- Job: hang a gripper under the end of an arm and turn it through 180 degrees.
- Datum: wrist's axis, z = 0 at the arm's underside.
- Bearings: two 6801 (12 x 21 x 5 mm) at z = 0 to 5 and 7 to 12, with a spacer between their inner rings.
- Pulley: bore 12 mm, ends at z = 27. Its set screw is at z = 24.
- Gripper link: 26 wide, 14 high, on an upright face 21 mm from the axis, centred at z = -15.
- Turning stop: a groove in the arm's underside, 4.6 mm wide and 4 mm deep, at 19 mm radius.
- Wires: four thin ones run from above, through the axis, into a 6 mm hole in the middle of the link. A 6 mm bush with a 7 mm outside protects them at the top.
- Load: 60 N upward on the gripper, up to 125 mm from the axis.
- Spills, 70% ethanol.
- Yearly need: 500.

Both bearings must run true with each other, so the hub is turned from 6061-T6, spindle and drum in one chucking.

- **Spindle:** 11.99 mm, so that the bearings slide on. An M12 x 1 thread at the top takes a nut, which clamps pulley, inner rings and spacer against a 14.5 mm shoulder. The shoulder touches only the inner ring and holds the drum 1.5 mm below the arm. A small flat takes the pulley's set screw.
- **Strength:** the worst press gives 60 x 125 = 7.5 N m. With its 7 mm bore the spindle has a section modulus of 150 mm³, so it sees 50 MPa.
- **Drum:** 50 mm across. A flat at 21 mm from the axis is 27 mm wide, enough for the link, which two M3 screws hold.
- **Wires:** a 16 mm hollow from below gives them room to turn from the bore into the side hole. A plug closes it.
- **Stop:** a 4 mm hole at 19 mm radius takes a pressed pin that runs in the arm's groove.

The model, in build123d:

```python
"""Wrist hub, about the wrist's axis. The arm's underside, z = 0 in the brief, is at z = 237 here."""

from build123d import *

NEST_L = 128.4
NEST_YS = (-91, -181)
FOOT_H = 10
HOUSING_X = 80
SHEET = 1.5
SOFFIT_Z = 71
TAIL_Y = 330
GATE_Z = 155
PLUG_D = 16
SOCKET_Y = 308
USB_X = -20
USB_HOLES = [(10.5, 0), (-10.5, 0)]
FLOOR_Z = 14
PLATE_T = 6
FRONT_Y = 24
REAR_Y = 264
SILL_Z = 94.5
SPINE_Z = 109
POST_T = 8
OUTER_X = HOUSING_X - SHEET
INNER_X, EDGE_X = OUTER_X - PLATE_T, OUTER_X - PLATE_T / 2
TOWER_Y, DECK_Z = FRONT_Y - PLATE_T, SPINE_Z + PLATE_T
BOARD_T = 1.6
BOARD_Z = 240
BOARD_GAP = 5
BOARD_HOLES = [(0, -11), *[(u, v) for u in (-61, 61) for v in (-50, 50)]]
MAGAZINE_YS = (87, 204)
WALL_Y = 47.6
FRAME_X = 77
BOSS_X = 81
STUD_Z = 169
HANDLE_Z = 556
HANDLE_W = 17
SLEEVE = 0.6
BAR_W = 18
BAR_T = 2
BAR_Z = HANDLE_Z - HANDLE_W / 2 - SLEEVE - BAR_W / 2
HEEL_Z = 165.5
DOG_GAP = 0.8
CAM_X = 73
CAM_Z = 151
CAM_D = 7.94
CAM_YS = (35, 275.5)
CAM_FLAG_R = 14
CAM_SPACER = 23
COUPLING_L = 16
COUPLING_HUB = 5
SEAT_BAR_Z = 143
LOCK_FRONT = (92, 77, 164.5)
GUIDE_H = 10
SHAFT_FLAT = 0.5
POST_Y = sum(MAGAZINE_YS) / 2
LIFT_RAIL_Y = POST_Y - POST_T / 2 - MAGAZINE_YS[0]
LIFT_NUT_Z = 44.5
LIFT_BLOCK_Z = 34
FORK_Z = 51
FORK_T = 2
LIFT_FLAG_X = 18
LIFT_HOME = 1
ARM_HOME = 5
BELT_X = 20
BELT_Z = 120
IDLER_Y = -5
DRIVE_Y = 314
CLAMP_Y = 7
CARRIER_BLOCK_Y = 12
FLAG_X = -20
BRIDGE_Z = DECK_Z + GUIDE_H
BRIDGE_T = 6
ARM_SCREW = (-34, -3.5)
ARM_BLOCK_Z = 264
SHELF_Z = 287
ARM_FLAG_X = -44
WRIST_CENTRES, WRIST_BELT_Z, WRIST_MOTOR_Z, STOP_R = 71.6, 254, 260, 19
EAR_X = 40
EAR_Y = -34
WRIST_Y = -171
BEAM_Z, BEAM_TOP, POSTS, POST_H = 237, 249, ((-7, -55), (7, -55), (0, -139)), 38
HUB_D, HUB_Z, HUB_TOP, HUB_FLAT, LINK_Z = 50, 215, 235.5, 21, 222
SPINDLE_D = 12
SPINDLE_TOP = 268
SPINDLE_BORE = 7
SHOULDER_D = 14.5
HOLLOW_Z = 228
RELIEF_D, RELIEF_Z, RELIEF_W = 10.6, 262.3, 1.5  # under the thread M12 x 1
SPINDLE_FLAT = (WRIST_BELT_Z + 4, WRIST_BELT_Z + 9)
SEAT_D = 11.99
BOX_X = 34
BOX_Y = 41
BOX_TOP = 230
BOX_COVER = 2
FINGER_Y = 45
FINGER_HOLES = ((-6, 196), (-6, 186), (16, 186))
BRACKET_X = 8.5
OVAL_Z = 211
WRIST_MOTOR_Y = WRIST_Y + WRIST_CENTRES
UP, DOWN, RIGHT, LEFT, BACK, FORE = (0, 0, 1), (0, 0, -1), (1, 0, 0), (-1, 0, 0), (0, 1, 0), (0, -1, 0)
SIDES, PRESS = (1, -1), 0.02
CUT = Mode.SUBTRACT
ON, UNDER = (Align.CENTER, Align.CENTER, Align.MIN), (Align.CENTER, Align.CENTER, Align.MAX)


def at(x, y, z, out=UP, x_dir=None):
    return Plane((x, y, z), x_dir=x_dir, z_dir=out).location


HERE, HALF_TURN = Location(), Rot(Z=180)
MAGAZINES = [Pos(Y=y) for y in MAGAZINE_YS]
FLANKS = [m * turn for m in MAGAZINES for turn in (HERE, HALF_TURN)]
LIFTS = [MAGAZINES[0], MAGAZINES[1] * HALF_TURN]
GRIPPER, WRIST = Pos(Y=NEST_YS[0]), Pos(Y=WRIST_Y)
JAWS = [GRIPPER, GRIPPER * HALF_TURN]
CAMS = [Pos(CAM_X, 0, CAM_Z), Pos(-CAM_X, 0, CAM_Z) * Rot(Y=180)]
CAM_MOTORS = [c * at(0, REAR_Y + PLATE_T + CAM_SPACER, 0, FORE, LEFT) for c in CAMS]
COUPLINGS = [c * at(0, CAM_YS[1] - COUPLING_HUB, 0, BACK, LEFT) for c in CAMS]
COUPLING_BORES = ((CAM_D, COUPLING_HUB / 2), (4, COUPLING_L - COUPLING_HUB / 2))
PULLEYS = [Pos(BELT_X, DRIVE_Y, BELT_Z), at(0, WRIST_MOTOR_Y, WRIST_BELT_Z, DOWN, RIGHT)]
BOARD = at(0, REAR_Y + PLATE_T + BOARD_GAP, BOARD_Z, BACK, LEFT)
SENSORS = [*[at(-LIFT_FLAG_X, POST_Y - s * POST_T / 2, LIFT_NUT_Z + LIFT_HOME, (0, -s, 0), LEFT) for s in SIDES],
           at(FLAG_X, 316, DECK_Z, UP, LEFT), at(ARM_FLAG_X, TOWER_Y, BEAM_TOP + 12.5 + ARM_HOME, FORE, LEFT)]
PLATE_SENSOR = at(32, TOWER_Y, GATE_Z + 12, FORE, RIGHT)


def square(u, v, across, along=None):
    """The four corners of a hole pattern."""
    return [(u + i * across / 2, v + j * (along or across) / 2) for i in SIDES for j in SIDES]


SCREWS = {
    "sides": ("Cap screw M3x10", [at(s * EDGE_X, y, FOOT_H, DOWN) for s in SIDES for y in (60, 228)]),
    "post": ("Cap screw M3x10", [at(x, POST_Y, FOOT_H, DOWN) for x in (-26, 18)]),
    "front bulkhead": ("Button screw M3x12", [at(s * EDGE_X, TOWER_Y, z, FORE) for s in SIDES for z in (34, 122, 148, 182)]),
    "rear bulkhead": ("Button screw M3x12", [at(s * EDGE_X, REAR_Y + PLATE_T, z, BACK) for s in SIDES for z in (34, 122)]),
    "spine": ("Button screw M3x12", [at(x, POST_Y, DECK_Z) for x in (-13, 20)]),
    "sills": ("Cap screw M3x20", [at(x, 0, SILL_Z, DOWN) for x in (-11, 20)], [Pos(Y=FRONT_Y - 3), Pos(Y=REAR_Y + 3)]),
    "board": ("Button screw M3x12", [BOARD * Pos(u, v, BOARD_T) for u, v in BOARD_HOLES]),
    "panel foot": ("Button screw M3x6", [at(s * 50, 277, FLOOR_Z + SHEET) for s in SIDES]),
    "panel top": ("Black screw M3x8", [at(x, TAIL_Y, SPINE_Z + 3, BACK) for x in (-29, -11)]),
    "usb": ("Button screw M2.5x4", [at(USB_X + x, SOCKET_Y, SOFFIT_Z, DOWN) for x, _ in USB_HOLES]),
    "housing": ("Black screw M3x8", [at(s * HOUSING_X, y, 128, (s, 0, 0)) for s in SIDES for y in (40, 61)]),
    "housing side": ("Black screw M3x8", [at(HOUSING_X, y, 22, RIGHT) for y in (84, 212)]),
    "front cover": ("Tapping screw 4.2x16", [at(s * 75, FRONT_Y, z, BACK) for s in SIDES for z in (200, 345)]),
    "rear cover": ("Tapping screw 4.2x16", [at(s * 73, REAR_Y, z, FORE) for s in SIDES for z in (227, 317)]),
    "lift sensors": ("Button screw M3x5", [s * Pos(10, 0, 1.5) for s in SENSORS[:2]]),
    "carrier sensor": ("Button screw M3x6", [SENSORS[2] * Pos(10, 0, 1.5)]),
    "arm sensor": ("Button screw M3x6", [SENSORS[3] * Pos(10, 0, 1.5)]),
    "plate sensor": ("Button screw M3x12", [PLATE_SENSOR * Pos(s * 5, 2, 7) for s in SIDES]),
    "lift motors": ("Cap screw M3x8", [at(x, y, FOOT_H, DOWN) for m in MAGAZINE_YS for x, y in square(0, m, 31)]),
    "lift rails": ("Cap screw M3x8", [o * at(0, LIFT_RAIL_Y - 3, z + k, FORE) for o, z in zip(LIFTS, (22, 42)) for k in (0, 60)]),
    "lift block": ("Cap screw M3x8", [at(x, LIFT_RAIL_Y - GUIDE_H - 5.5, z, FORE) for x, z in square(0, LIFT_BLOCK_Z, 15, 10)], LIFTS),
    "lift nut": ("Cap screw M3x12", [at(0, s * 8, FORK_Z + FORK_T) for s in SIDES], LIFTS),
    "fork": ("Cap screw M3x8", [at(0, 30, FORK_Z + FORK_T)], LIFTS),
    "carrier guide": ("Cap screw M3x8", [at(0, y, DECK_Z + 3) for y in (-1, 19, 119, 219, 319)]),
    "carrier motor": ("Button screw M2.5x10", [at(x, y, DECK_Z) for x, y in square(BELT_X, DRIVE_Y, 23)]),
    "bridge": ("Countersunk screw M3x8", [at(x, y, BRIDGE_Z + BRIDGE_T - 0.5) for x, y in square(0, CARRIER_BLOCK_Y, 15, 16)]),
    "idler": ("Button screw M3x25", [at(BELT_X, IDLER_Y, BELT_Z + 4.5)]),
    "belt clamp": ("Button screw M3x12", [at(BELT_X + 0.5, CLAMP_Y, BRIDGE_Z + BRIDGE_T)]),
    "rails": ("Button screw M3x25", [at(s * (NEST_L / 2 + SHEET), y, BRIDGE_Z + 3, (s, 0, 0)) for s in SIDES for y in (-5, 6)]),
    "ears": ("Button screw M3x16", [at(s * EAR_X, EAR_Y + 5, BRIDGE_Z + 3, (-s, 0, 0)) for s in SIDES]),
    "strips": ("Button screw M2.5x10", [at(s * (NEST_L / 2 + SHEET), y + k * 27, 125, (s, 0, 0)) for s in SIDES for y in NEST_YS for k in SIDES]),
    "pulley": ("Set screw M3x4", [at(6, 0, 7, RIGHT)], PULLEYS),
    "seat": ("Button screw M3x16", [at(EDGE_X, s * 31, SEAT_BAR_Z) for s in SIDES], FLANKS),
    "cam motor": ("Cap screw M2.5x30", [at(0, s * 14, -1.5, DOWN) for s in SIDES], CAM_MOTORS),
    "cam flag": ("Cap screw steel M3x16", [at(1.5 - CAM_FLAG_R, REAR_Y - 4.5, 0, LEFT)], CAMS),
    **{name: (f"Set screw M3x{length}", [at(d / 2 - SHAFT_FLAT + length, 0, z, RIGHT)], COUPLINGS)
       for name, length, (d, z) in zip(("shaft hub", "motor hub"), (4, 6), COUPLING_BORES)},
    "front blocks": ("Countersunk screw M3x20", [at(s * LOCK_FRONT[0], MAGAZINE_YS[0] + k * 8, 139, (s, 0, 0)) for s in SIDES for k in SIDES]),
    "rear blocks": ("Button screw M3x16", [at(s * INNER_X, y, 129, (-s, 0, 0)) for s in SIDES for y in (205, 250)]),
    "wall": ("Cap screw M3x8", [at(FRAME_X - 3, y, 181, RIGHT) for y in (-36, 0, 36)], FLANKS),
    "stud": ("Cap screw M4x5", [at(BOSS_X, 0, STUD_Z, RIGHT)], FLANKS),
    "dog": ("Set screw M4x8", [at(74.1, s * 17, HEEL_Z + DOG_GAP - 8, DOWN) for s in SIDES], FLANKS),
    "cross bar": ("Pan screw M4x6", [at(s * 61.5, -WALL_Y - BAR_T, BAR_Z, FORE) for s in SIDES], MAGAZINES),
    "arm guide": ("Cap screw M3x8", [at(0, TOWER_Y - 3, z, FORE) for z in (170, 230, 290)]),
    "arm block": ("Cap screw M3x16", [at(x, TOWER_Y - GUIDE_H - 13.5, z, FORE) for x, z in square(0, ARM_BLOCK_Z, 15, 16)]),
    "arm nut": ("Cap screw M3x16", [at(ARM_SCREW[0] + s * 8, ARM_SCREW[1], BEAM_TOP + 12.5) for s in SIDES]),
    "arm motor": ("Countersunk screw M3x12", [at(x, y, SHELF_Z, DOWN) for x, y in square(*ARM_SCREW, 31)]),
    "shelf": ("Button screw M3x12", [at(ARM_SCREW[0] + s * 9, FRONT_Y, SHELF_Z + POST_T / 2, BACK) for s in SIDES]),
    "beam": ("Cap screw M4x16", [at(0, y, BEAM_Z + 4.5, DOWN) for y in (-9, 2)]),
    "wrist motor": ("Cap screw M2.5x20", [at(x, y, WRIST_MOTOR_Z - 16.5, DOWN) for x, y in square(0, WRIST_MOTOR_Y, 23)]),
    "wrist pulley": ("Set screw M3x4", [at(0, WRIST_Y + 9.5, WRIST_BELT_Z + 7, BACK)]),
    "arm cover": ("Cap screw M3x8", [at(x, y, BEAM_TOP + POST_H + 2) for x, y in POSTS]),
    "link": ("Button screw M3x35", [at(s * 9, 11 - BOX_Y, LINK_Z, BACK) for s in SIDES], [GRIPPER]),
    "box covers": ("Black screw M3x8", [at(s * (BOX_X + BOX_COVER), k * 35, LINK_Z, (s, 0, 0)) for s in SIDES for k in SIDES], [GRIPPER]),
    "bracket": ("Button screw M2.5x8", [at(-28, s * 24, BOX_TOP) for s in SIDES], [GRIPPER]),
    "grip motor": ("Button screw M2.5x4", [at(BRACKET_X + 1.5, s * 14, OVAL_Z, RIGHT) for s in SIDES], [GRIPPER]),
    "grip cam": ("Set screw M3x3", [at(0, 0, OVAL_Z + 4.5)], [GRIPPER]),
    "finger": ("Cap screw M3x8", [at(x, -FINGER_Y - SHEET, z, FORE) for x, z in FINGER_HOLES], JAWS),
}


def screw_size(kind):
    return [float(n) for n in kind.split()[-1].lstrip("M").split("x")]


def seats(group, origin=HERE):
    """Where the heads of a group of screws bear, as seen from an origin."""
    _, places, origins = (*SCREWS[group], [HERE])[:3]
    return [origin.inverse() * o * p for o in origins for p in places]


def bore(places, d, depth):
    with Locations(*places):
        Cylinder(d / 2, depth, align=UNDER, mode=CUT)


def tap(*groups, origin=HERE, past=2):
    """Tapped holes that end past the screws' tips."""
    for group in groups:
        d, length = screw_size(SCREWS[group][0])
        bore(seats(group, origin), d, length + past)


def block(xs, ys, zs, mode=Mode.ADD):
    with Locations((min(xs), min(ys), min(zs))):
        Box(*(abs(b - a) for a, b in (xs, ys, zs)), align=Align.MIN, mode=mode)


def rounds(*steps, hole=0):
    """Cylinders (diameter, from, to) on the z axis."""
    for d, z0, z1 in steps:
        with Locations((0, 0, z0)):
            Cylinder(d / 2, z1 - z0, align=ON)
    if hole:
        Cylinder(hole / 2, 1000, mode=CUT)


with BuildPart() as p:
    rounds((HUB_D, HUB_Z, HUB_TOP), (SHOULDER_D, HUB_TOP, BEAM_Z), (SEAT_D, BEAM_Z, RELIEF_Z),
           (RELIEF_D, RELIEF_Z, RELIEF_Z + RELIEF_W), (SPINDLE_D, RELIEF_Z + RELIEF_W, SPINDLE_TOP), hole=SPINDLE_BORE)
    for end, size in ((0, 1), (-1, 0.5)):
        chamfer(p.faces().sort_by(Axis.Z)[end].outer_wire().edges(), size)
    bore([at(0, 0, HUB_Z, DOWN)], PLUG_D, HOLLOW_Z - HUB_Z)
    block((-HUB_D, HUB_D), (HUB_FLAT, HUB_D), (HUB_Z, HUB_TOP), CUT)
    block((-HUB_D, HUB_D), (SPINDLE_D / 2 - 0.5, HUB_D), SPINDLE_FLAT, CUT)
    bore([at(0, HUB_FLAT, LINK_Z, BACK)], 6, HUB_FLAT)
    bore([(0, -STOP_R, HUB_TOP)], 4 - PRESS, 8.5)
    tap("link", origin=WRIST)

result = p.part
```
